- Seals the shut lid of an outdoor socket to IP44, and is the lid's shut stop.
- It lies on the lid's flat inner face and meets the socket's rim. Measured from the socket axis, the rim is a land from radius 32.6 to 33.15 mm. At the bottom it runs out round a keyway, 9 mm wide outside and reaching 39.6 mm. Land area is about 115 mm².
- The lid's spring presses with only 2.8 N at the socket axis. When the lid lies square, its inner face is to stand 2.2 mm from the rim.
- Room in the lid: radius 34.7 mm at the top; at the bottom a bay 14 mm wide, out to 41.5 mm. A hook on the lid occupies the inside up to radius 31.2 mm.
- Rain, dust, repeated opening. 50,000 a year.

With 2.8 N on 115 mm² the land presses at about 24 kPa. Solid rubber would hardly yield to that, so the seal is soft closed-cell foam that needs about 15 kPa for 25 % squeeze.

The ring is 69.2 mm outside and 63.0 mm inside. That clears the lid's skirt and hook, covers the land on both sides, and leaves a 3.1 mm web that can be handled. At the bottom a solid tongue, 12.2 mm wide and reaching 41.2 mm, covers the keyway's whole mouth.

The foam is 3 mm thick, 0.8 mm more than the gap, so it can take up unevenness between lid and rim. One stroke of a steel-rule die cuts the outline from self-adhesive sheet. Foam beside the narrow land also carries load, so the real squeeze must be tested.

CAD program (FreeCAD, mm):

```python
"""Gasket."""

import FreeCAD as App
import Part
from FreeCAD import Vector

KEYWAY_W, KEYWAY_R, KEYWAY_ROUND, KEYWAY_WALL = 7.0, 38.6, 0.8, 2.6  # for a key 6 wide and up to 6.5 high
GASKET_OD = 69.2
GASKET_ID = 63.0
GASKET_T = 3.0


def lobe(width, r, corner):
    """A rounded tongue that reaches down to r below the axis."""
    block = Part.makeBox(width, 16, GASKET_T, Vector(-width / 2, -r, 0))
    upright = [e for e in block.Edges if e.BoundBox.ZLength > GASKET_T / 2]
    return block.makeFillet(corner, upright)


def keyway(grow):
    """The keyway's outline, widened by grow."""
    return lobe(KEYWAY_W + 2 * grow, KEYWAY_R + grow, KEYWAY_ROUND + grow)


def keyed(r, tongue):
    """A circle with a tongue at the bottom."""
    return Part.makeCylinder(r, GASKET_T).fuse(tongue).removeSplitter()


gasket = keyed(GASKET_OD / 2, keyway(KEYWAY_WALL))
gasket = gasket.cut(Part.makeCylinder(GASKET_ID / 2, GASKET_T))

result = gasket
Part.show(result)
```
